Two screws, one on each side, carry the finger lever of a syringe. All distances are from the barrel's axis.

Each side of the barrel has an M2.5 hole that opens into a 5 mm bore, where a 4.95 mm plunger slides; the screw must stay off it. The screw seats at 5.4 mm. From there to the barrel's skin at 6.25 mm the hole is 3 mm wide. The lever's cheek lies between 6.4 and 7.4 mm and has a 3 mm hole.

The lever swings 13.5°, 100,000 times, and loads each screw crosswise with about 150 N at worst. Expect steam at 134 °C. We need 6,000 a year.

The load sits 1.5 mm out from the seat. Left to the 1.9 mm neck under the shoulder, it would bend that neck at 150 × 1.5 / 0.67 ≈ 335 MPa on every squeeze. So the shoulder, ground to 2.97 mm, also fills the 3 mm recess in the barrel. The barrel then carries it, and bending at the skin falls to about 40 MPa.

The shoulder is 2.2 mm long. It ends 0.2 mm outside the cheek, so the head can be tightened without pinching the lever. The 3.5 mm head keeps the cheek on.

The thread stops 2.6 mm from the axis, short of the bore. Only 1.9 mm of it holds, so thread lock secures it.

420, hardened, resists wear from the turning cheek. A slit 1 mm wide takes the driver.

The part in CadQuery (millimetres):

```python
"""Pivot screw. x runs outward from the face that seats in the barrel, 5.4 mm from the barrel's axis."""

import cadquery as cq

LEVER_W = 14.8
SCREW_D = 2.5
NECK_L = 0.9
NECK_R = 0.95
SCREW_SEAT, SCREW_L = 5.4, 2.8  # the seat's distance from the axis keeps the thread off the plunger
SCREW_SHANK = [(-SCREW_L, NECK_R), (0.3 - SCREW_L, SCREW_D / 2), (-NECK_L, SCREW_D / 2), (-NECK_L, NECK_R), (0, NECK_R)]
SCREW_HEAD, HEAD_H, SLIT_W, SLIT_DEPTH = 3.5, 1.1, 1, 0.6
PIVOT_D = 3  # the ground shoulder is piloted in the body and carries the lever
SHOULDER_L, SHOULDER_R = LEVER_W / 2 + 0.2 - SCREW_SEAT, (PIVOT_D - 0.03) / 2

head_end = SHOULDER_L + HEAD_H
rim = (SHOULDER_L + 0.55, SCREW_HEAD / 2)
crown = (head_end, 0.8)
corners = [
    (-SCREW_L, 0),
    *SCREW_SHANK,
    (0, SHOULDER_R),
    (SHOULDER_L, SHOULDER_R),
    (SHOULDER_L, SCREW_HEAD / 2),
    rim,
    crown,
    (head_end, 0),
]

profile = (
    cq.Sketch()
    .polygon([*corners, corners[0]])
    .vertices(cq.selectors.NearestToPointSelector((*rim, 0)))
    .fillet(0.3)
    .reset()
    .vertices(cq.selectors.NearestToPointSelector((*crown, 0)))
    .fillet(1.8)
    .reset()
)

slit = cq.Workplane("XY", origin=(head_end, 0, 0)).box(2 * SLIT_DEPTH, SLIT_W, 2 * SCREW_HEAD)

result = (
    cq.Workplane("XY")
    .placeSketch(profile)
    .revolve(360, (0, 0, 0), (1, 0, 0))
    .cut(slit)
)
```
